When a robot arm overruns its first axis, a lug on the turning part must hit something cheap. That is your piece.

It mounts on a vertical pad, 148 mm wide, that faces away from the axis and lies 138 mm from it. The pad has two M12 threads, 80 mm apart on a level line; measure from their midpoint. The pad reaches 16 mm above and 16 mm below that point, and at its lower edge a cast ledge juts out about 30 mm, so stay above it. The lug covers heights from 73 to 123 mm and runs from 6 mm inside the pad's face to 24 mm outside it. Its flanks are cut to land flat on a parallel-sided tip 12 mm wide with 2 mm of rubber on each side.

At the drive's peak the lug pushes with 8.3 kN, and the piece should stay straight. In a crash it must absorb about 650 J by bending and spare the castings. It is then replaced with hand tools. Thirty a year, plus spares.

It has to bend without snapping, so I choose mild steel. S235 plate, 20 mm thick, is laser cut and needs only two 13 mm holes.

The shank is 30 mm wide at the root, with 6 mm fillets, and tapers from 38 mm up to the 12 mm tip at 71 mm. The tip ends at 97 mm, so it overlaps the lug by 24 mm. If the lug bears at its lower edge, 73 mm up, 8.3 kN gives 8.3 x 59 = 490 N m at the root, or 163 MPa. The shank turns plastic at 30² x 20 / 4 x 225 MPa over 53 mm, about 19 kN, and the force rises toward 25 kN as the steel hardens. The tapered part would need about 27 kN or more, so the root bends first. At 19 kN, 650 J takes some 34 mm of travel.

One weak spot is the neck. If the push spreads evenly over the tip, the neck sees about 240 MPa, just past yield, and in a crash the tip folds first, at about 12 kN. Both cases need a crash test.

The model, in build123d:

```python
"""Stop finger. x across, y upward from its screws."""

import math
from collections import namedtuple
from build123d import *

LEAD_IN = 0.5
EDGE_BREAK = 0.5  # the chamfer that is ground on a plate's cut edges where a hand meets them
PITCH = {3: 0.5, 4: 0.7, 5: 0.8, 6: 1, 8: 1.25, 10: 1.5, 12: 1.75, 16: 2}
TAP_DRILL = {3: 2.5, 4: 3.3, 5: 4.2, 6: 5, 8: 6.8, 10: 8.5, 12: 10.2, 16: 14}
BIG_DOWEL = (10, 24)
X = Vector(1, 0, 0)
Y = Vector(0, 1, 0)
Z = Vector(0, 0, 1)
UP, DOWN = (Align.CENTER, Align.CENTER, Align.MIN), (Align.CENTER, Align.CENTER, Align.MAX)
Cut = namedtuple("Cut", "kind at way d depth through")  # a machined feature: the tool comes from the side that way points to


def frame(at, way=Z, x=None):
    """A place whose z axis points along way."""
    way = Vector(way)
    return Plane(origin=at, x_dir=x or (Y if abs(way.X) > 0.9 else X), z_dir=way).location


def moved(points, by):
    return [Vector(p) + by for p in points]


def drilled(points, way, d, depth, through=True):
    return [Cut("drill", Vector(p), way, d, depth, through) for p in points]


def machine(cuts):
    """Takes the features out of the part being built, like ones together."""
    kinds = {}
    for c in cuts:
        kinds.setdefault((c.kind, c.d, c.depth, c.through), []).append(frame(c.at - c.way * c.depth, c.way))
    for (kind, d, depth, through), floors in kinds.items():
        with Locations(*floors):
            if isinstance(d, tuple):
                block((-d[0] / 2, d[0] / 2), (-d[1] / 2, d[1] / 2), (0, depth), *d[2:], mode=Mode.SUBTRACT)
            elif kind == "cone":
                Cone(0, d / 2, depth, align=UP, mode=Mode.SUBTRACT)
            else:
                Cylinder(d / 2, depth, align=UP, mode=Mode.SUBTRACT)
            if kind in ("mark", "ream") and d <= BIG_DOWEL[0] and not through:
                drill = d - 0.2 * (kind == "ream")
                Cone(0, drill / 2, 0.3 * drill, align=DOWN, mode=Mode.SUBTRACT)  # the drill's point
            if kind == "fit":
                with Locations(Z * depth):
                    Cone(d / 2, d / 2 + LEAD_IN, LEAD_IN, align=DOWN, mode=Mode.SUBTRACT)
            if kind == "tap" and not through:
                Cylinder(TAP_DRILL[d] / 2, 3 * PITCH[d], align=DOWN, mode=Mode.SUBTRACT)


def block(xs, ys, zs, r=0, along=Axis.Z, mode=Mode.ADD):
    """A block between these limits, its edges along one axis rounded."""
    solid = Solid.make_box(xs[1] - xs[0], ys[1] - ys[0], zs[1] - zs[0], Plane(origin=(xs[0], ys[0], zs[0])))
    add(solid.fillet(r, solid.edges().filter_by(along) if along else solid.edges()) if r else solid, mode=mode)


def outline(points, r=0, grow=0):
    """A face in XY through points (x, y) or (x, y, corner radius), grown all round by grow."""
    ps = [Vector(p[0], p[1]) for p in points]
    turn = math.copysign(1, sum(a.cross(b).Z for a, b in zip(ps, ps[1:] + ps[:1])))
    ends, edges = [], []
    for k, p in enumerate(ps):
        a, b = (ps[k - 1] - p).normalized(), (ps[(k + 1) % len(ps)] - p).normalized()
        half, convex = math.acos(a.dot(b)) / 2, math.copysign(1, b.cross(a).Z) * turn
        inward, radius = (a + b).normalized(), points[k][2] if len(points[k]) > 2 else r
        p, radius = p - inward * (convex * grow / math.sin(half)), max(radius + convex * grow, 0.5) if radius else 0
        ends.append((p + a * (radius / math.tan(half)), p + inward * (radius / math.sin(half) - radius), p + b * (radius / math.tan(half))))
    for (start, middle, end), following in zip(ends, ends[1:] + ends[:1]):
        if (start - end).length > 1e-6:
            edges.append(Edge.make_three_point_arc(start, middle, end))
        if (following[0] - end).length > 1e-6:
            edges.append(Edge.make_line(end, following[0]))
    return Face(Wire(edges))


def plate(points, t, holes=(), cuts=(), r=0, windows=(), broken=False):
    """Plate on z = 0: outline, cut holes (x, y, d) and windows, then drilled features. The outline's edges may be broken on both sides."""
    with BuildPart() as part:
        with BuildSketch():
            add(points if isinstance(points, Face) else outline(points, r))
            for x, y, d in holes:
                with Locations((x, y)):
                    Circle(d / 2, mode=Mode.SUBTRACT)
            for window in windows:
                add(window, mode=Mode.SUBTRACT)
        extrude(amount=t, dir=Z)
        if broken:
            chamfer([edge for face in part.faces().filter_by(Axis.Z) for edge in face.outer_wire().edges()], EDGE_BREAK)
        machine(cuts)
    return part.part


FINGER_T = 20
FINGER_FOOT = (108, 28)
FINGER_BOLTS = 80
FINGER_ROOT = (30, 38)
FINGER_TIP = (12, 71, 97)
FINGER_SCREWS = [X * (k * FINGER_BOLTS / 2) for k in (-1, 1)]
STOP_FINGER_CUTS = drilled(moved(FINGER_SCREWS, Z * FINGER_T), Z, 13, FINGER_T)

(w, h), (root, shoulder), (tip_w, neck, top) = FINGER_FOOT, FINGER_ROOT, FINGER_TIP
side = [(w / 2, -h / 2, 4), (w / 2, h / 2, 4), (root / 2, h / 2, 6), (root / 2, shoulder), (tip_w / 2, neck), (tip_w / 2, top)]

result = plate(side + [(-x, *rest) for x, *rest in side[::-1]], FINGER_T, cuts=STOP_FINGER_CUTS)
```
